A moulding runs round the foot of a country-style cabinet. You design the length on the right-hand side, and with it the section, which the front length will share. Measure y back from the cabinet's front plane and z up from the floor.

- It lies on the cabinet's flat outer side, from y = 0 to the rear edge at y = 359.
- 4 mm wood screws come out of that side by 14 mm, at y = 48 and 304, z = 73.
- At the front it meets the front length in a square corner, with no end grain or core showing.
- Its top is level with the cabinet's floor, z = 113. It stays at least 4 mm above the room's floor, which gets mopped.
- It may stand out 20 mm at most.
- It bears no weight, only knocks from shoes and vacuum cleaners.
- 3,000 a year.

Two screws reaching 14 mm in set the thickness: 18 mm MDF takes pilots 15 deep and keeps 3 mm of face. The strip is 108 high, which leaves 5 mm to the floor.

A 45 degree mitre closes the corner, so the piece measures 377 mm outside and 359 inside; the rear end is cut square. The country look comes from a bevel on the top edge, 9 mm wide and 15.6 high, and a fine groove 1 mm deep, 76 mm above the lower edge. Both have slopes 30 degrees from upright, so one V cutter makes them. The screws lie 8 mm below the groove's middle, where the strip has its full thickness.

Foil wrapped round the section hides the MDF core. The face stays uncut below the groove, as this side needs no opening.

The part in CadQuery (millimetres):

```python
"""Right plinth.

x runs back from the cabinet's front plane (the brief's y). y = 0 is the cabinet's
outer side, and -y points away from it. z = 0 is the lower edge, 5 mm above the floor.
"""

from math import radians, tan
import cadquery as cq

THICK = 18
THIN = 3
DEPTH = 380
PLINTH_H = 108
REAR = DEPTH - THICK - THIN
BEVEL, BEVEL_ANGLE, QUIRK, QUIRK_Z = 9, 30, 1, 76
PLINTH_SCREW_Y = (48, 304)
PLINTH_SCREW_Z = 68
PILOT = 2.8
PLINTH_PILOT = 15

run = 1 / tan(radians(BEVEL_ANGLE))  # bevel and quirk have one slope
section = [
    (0, 0),
    (0, PLINTH_H),
    (BEVEL - THICK, PLINTH_H),
    (-THICK, PLINTH_H - BEVEL * run),
    (-THICK, QUIRK_Z + QUIRK * run),
    (QUIRK - THICK, QUIRK_Z),
    (-THICK, QUIRK_Z - QUIRK * run),
    (-THICK, 0),
]
strip = (
    cq.Workplane("YZ")
    .workplane(offset=-2 * THICK)
    .polyline(section)
    .close()
    .extrude(REAR + 2 * THICK)
)

mitre = (
    cq.Workplane("XY")
    .workplane(offset=-1)
    .polyline([(-3 * THICK, -3 * THICK), (THICK, THICK), (-3 * THICK, THICK)])
    .close()
    .extrude(PLINTH_H + 2)
)

pilots = (
    cq.Workplane("XZ")
    .pushPoints([(x, PLINTH_SCREW_Z) for x in PLINTH_SCREW_Y])
    .circle(PILOT / 2)
    .extrude(PLINTH_PILOT)
)

result = strip.cut(mitre).cut(pilots)
```
